Litter swept up by a cleaning robot lands in a flat ABS box at its nose, which slides out forward for emptying. The box needs a permanent top.

Datum: middle of the box's rear edge, at its rim.
- The rim is 444 mm wide at the back. Its front is bowed, 64 mm ahead in the middle and 45 mm near the ends. The back is open for the litter: over 424 mm the rim has no wall there, only a low one that ends 28 mm below it.
- Air leaves upward through a filter whose rubber neck, 60.4 × 10.4 mm with 4.7 mm corners, plugs in from below, 62 mm to the left and 12 mm ahead.
- Above, a felt seal covers the strip from 1 to 23 mm ahead. Its underside hangs 1 mm over the rim and should be squeezed by about 1 mm.
- Ahead of the felt, covers start 9 mm above the rim. For emptying, the box is lowered by another 23 mm.
- Fingers must be able to pull the box out here, with up to 30 N.
- 1,200 a year.

The felt sets the thickness. A flat top of 2 mm fills the 1 mm gap and, where it is held up, squeezes the felt by 1 mm; its smooth surface slides along the felt. The plate follows the rim's outline and is injection moulded in ABS, so that it can be welded to the box.

A plain plate would fail the felt in two ways:
- Over the open back its rear edge would be free. With 2300 MPa for ABS, 3 × 2300 × (2³ / 12) / 52³ = 0.033 N per mm of width bends it by 1 mm, which is only 1.5 kPa on 22 mm of felt. Felt takes several times that to give 1 mm, so in the middle the plate would yield and the felt would hardly be squeezed. So a lip runs under the rear edge, 2 mm thick and 8 mm deep, and three posts carry it on the top of the low rear wall, 28 mm below the rim, to which they are welded: 126 mm to the left, and 2 mm and 107 mm to the right, clear of the 120 mm wide filter. Together with 10 mm of plate the lip has 270 mm⁴. Five times the pressure, 0.165 N/mm, bends it by 0.165 × 128⁴ / (260 × 2300 × 270) = 0.27 mm midway between the posts that are furthest apart, and the plate ahead of it by 0.165 × 52² × 12² / (3 × 2300 × (2³ / 12) × 64) = 0.22 mm. As the felt eases when they yield, it keeps 1 / (1 + 0.27 + 0.22) = 0.7 mm of squeeze there, and 0.8 mm at the posts.
- The rear edge, nearly upright, would meet the front of the felt 1 mm too high, so it could push the felt off instead of sliding under. A bevel on top, 1.4 mm deep and 2.8 mm long, brings the edge 0.4 mm below the felt.

The posts leave the litter four openings, 84 to 124 mm wide; longer pieces can catch on them. The filter, 14 mm high with its neck, still comes out between lip and low wall, which are 20 mm apart, but must first be drawn down by a little over 10 mm. At 4 × 2.8 mm the posts are thicker than the plate, so sink marks will form above them; they lie on the bevel, where the felt hardly bears.

For pulling, a rib stands on top 44 mm ahead of the rear edge, clear of the felt. It is 84 mm wide, enough for four fingers, and 4.5 mm high, so it ends 2.5 mm under the covers; fingers reach over it once the box is lowered. At 1.6 mm it has 80% of the plate's thickness, more than the usual 50 to 60%, so a sink mark will form below; it lies inside the box, where it does no harm. 30 N at its tip gives 30 × 4.5 / (84 × 1.6² / 6) = 3.8 MPa at the root.

The slot for the filter's neck has the neck's own shape, but is 0.2 mm smaller all round, so that the rubber grips. Rib, slot and rim all have draft in one direction, and lip and posts below the plate in the other, so the mould needs no slides.

The model, in build123d:

```python
"""Dust box cover. With a rib to pull the box out by, and a lip on posts that holds the rear edge up against the felt.
Drawn about the robot's origin: the brief's datum lies at (0, -254, 80). Ahead is -y, left is +x, up is +z."""

import math
from build123d import *

Z = Vector(0, 0, 1)
CUT = Mode.SUBTRACT
DRAFT = 1
DUST_PORT = (62, -266, 60, 10, 4.5)
BOX_X, BOX_Y, BOX_Z = 222, (-318, -254), (42, 80)
BOX_GRIP, BOX_GRIP_HIGH = (0, -298, 84, 1.6, 0.7), 4.5
LIP, LIP_DEEP = (0, -255.3, 420, 2, 0.5), 8  # between the ends of the box's open back
POSTS_X, POST, POST_LONG = (126, -2, -107), (-255.5, 4, 2.8, 1), 28  # they stand on the low rear wall, and the filter comes out between the first two
BEVEL = [(-259, 83), (-253, 80), (-253, 83)]  # (y, z) of what is cut off the rear edge, so that it slides under the felt


def outline(corners):
    """A face from (u, v) or (u, v, corner radius)."""
    face = Face(Wire.make_polygon([c[:2] for c in corners]))
    for u, v, radius in (c for c in corners if len(c) == 3):
        face = face.fillet_2d(radius, [face.vertices().sort_by_distance((u, v, 0))[0]])
    return face if face.normal_at().Z > 0 else -face


def oblong(u, v, wide, high, radius):
    return [(u + a * wide / 2, v + b * high / 2, radius) for a, b in ((-1, -1), (1, -1), (1, 1), (-1, 1))]


def grown(corners, by):
    """An anticlockwise outline with every side moved outward."""
    out = []
    for a, b, c in zip(corners[-1:] + corners, corners, corners[1:] + corners):
        into, on = (Vector(b[:2]) - Vector(a[:2])).normalized(), (Vector(c[:2]) - Vector(b[:2])).normalized()
        p = Vector(b[:2]) + (into + on).cross(Z) * (by / (1 + into.dot(on)))
        out.append((p.X, p.Y, *(max(r + math.copysign(1, into.cross(on).Z) * by, 0.5) for r in b[2:])))
    return out


def flare(plane, *levels):
    """A ruled loft through (height, corners)."""
    return Solid.make_loft([(plane.offset(h) * outline(corners)).outer_wire() for h, corners in levels], ruled=True)


def drafted(plane, corners, start, end, draft=DRAFT):
    """A prism that narrows from start to end."""
    return flare(plane, (start, corners), (end, grown(corners, -abs(end - start) * math.tan(math.radians(draft)))))


def both(half):
    """A half outline at +x, continued by its mirror image."""
    return half + [(-p[0], *p[1:]) for p in half[::-1] if p[0]]


def box_plan(inset, z):
    """The dust box in plan: a bowed front with bevelled, rounded ends."""
    (front, back), x = BOX_Y, BOX_X - inset
    corner = [(x - 6 + 0.4 * inset, front + 19 + inset), (x, front + 30 + 0.3 * inset), (x, back - inset)]
    points = both(corner)
    face = Face(Wire([Edge.make_three_point_arc(points[-1], (0, front + inset), points[0]), *(Edge.make_line(p, q) for p, q in zip(points, points[1:]))]))
    return Pos(0, 0, z) * face.fillet_2d(10 - inset, face.vertices().sort_by(Axis.Y)[:4]).outer_wire()


low, high = BOX_Z[1], BOX_Z[1] + 2
with BuildPart() as cover:
    add(Solid.make_loft([box_plan(0, low), box_plan(0.6, high)], ruled=True))
    add(drafted(Plane.XY, oblong(*BOX_GRIP), high, high + BOX_GRIP_HIGH))
    add(drafted(Plane.XY, oblong(*DUST_PORT), low, high, -DRAFT), mode=CUT)
    add(Solid.extrude(Plane.YZ.offset(-BOX_X - 1) * outline(BEVEL), Vector(2 * BOX_X + 2, 0, 0)), mode=CUT)
    add(drafted(Plane.XY, oblong(*LIP), low, low - LIP_DEEP))
    add([drafted(Plane.XY, oblong(x, *POST), low, low - POST_LONG) for x in POSTS_X])

result = cover.part
```
